Under the aircraft run two round rails, 155 mm apart. Four clamps ride on them, two on each rail at 50 mm pitch. Please design the carrier that hangs below the clamps and holds the camera gimbal.

Each clamp is 26 mm wide and 10 mm long, and takes two M3 screws from below, 9.5 mm to either side of its rail. The gimbal bolts up from below with four M3 screws on a 32 mm square in the middle; nobody can hold a nut above it.

The carrier slides between rail hangers whose faces are 158 mm apart. The hangers reach 2 mm lower than the clamps. It needs at least 80 mm of travel and should itself be what meets the hangers, not the clamps. The payload is 3.5 kg, three times that in a hard landing. One per aircraft, 100 a year.

Four clamps at the corners and a load in the middle suggest an H. Each side runner is 26 mm wide, as the clamps are, and 64 mm long. It reaches 2 mm past the clamps, so it meets the hangers first, and 158 - 64 leaves 94 mm of travel.

A 20 mm crossbar joins the runners and widens to a 60 mm round pad under the gimbal. I cut it by laser from 6 mm 6061 plate, then drill, tap and anodise it. At the pad's edge, a landing puts 52 N x 47.5 mm on a 20 x 6 mm section: 21 MPa, which is low for this alloy.

The thickness is also there for the threads. The gimbal's holes are tapped straight into the plate, and 6 mm gives an M3 screw two diameters of thread, so no nuts are needed above. A 20 mm hole lightens the pad. The eight clamp holes are 3.4 mm.

CAD program (build123d, mm):

```python
"""Gimbal bar. An H on four rail clamps. The gimbal's holes are tapped, so that nothing is held behind it."""

from build123d import *

M3 = 3
M3_CLEAR = 3.4
BOTTOM_CORNER = 5
RAIL_X = 77.5
SLIDER = (10, 26, 18)
SLIDER_PITCH = 50
SLIDER_SCREW = 9.5
GIMBAL_W = 20
GIMBAL_T = 6
RUNNER_L = 64
GIMBAL_PAD_D = 60
GIMBAL_HOLES = 32
GIMBAL_VENT = 20


def mirrored(points):
    """The points in all four quadrants."""
    return sorted({(sx * x, sy * y) for x, y in points for sx in (1, -1) for sy in (1, -1)})


GIMBAL_TAPS = mirrored([(GIMBAL_HOLES / 2, GIMBAL_HOLES / 2)])
SLIDER_SCREWS, PINCH_SCREWS = [mirrored([(RAIL_X + s * SLIDER_SCREW, SLIDER_PITCH / 2)]) for s in (-1, 1)]


def gimbal_bar_outline():
    with BuildSketch(mode=Mode.PRIVATE) as outline:
        Rectangle(2 * RAIL_X, GIMBAL_W)
        Circle(GIMBAL_PAD_D / 2)
        with Locations((RAIL_X, 0), (-RAIL_X, 0)):
            Rectangle(SLIDER[1], RUNNER_L)
        fillet(outline.vertices(), BOTTOM_CORNER)
        Circle(GIMBAL_VENT / 2, mode=Mode.SUBTRACT)
    return outline.sketch


with BuildPart() as bar:
    with BuildSketch():
        add(gimbal_bar_outline())
    extrude(amount=GIMBAL_T)
    with Locations(*SLIDER_SCREWS, *PINCH_SCREWS):
        Hole(M3_CLEAR / 2)
    with Locations(*GIMBAL_TAPS):
        Hole(M3 / 2)

result = bar.part
```
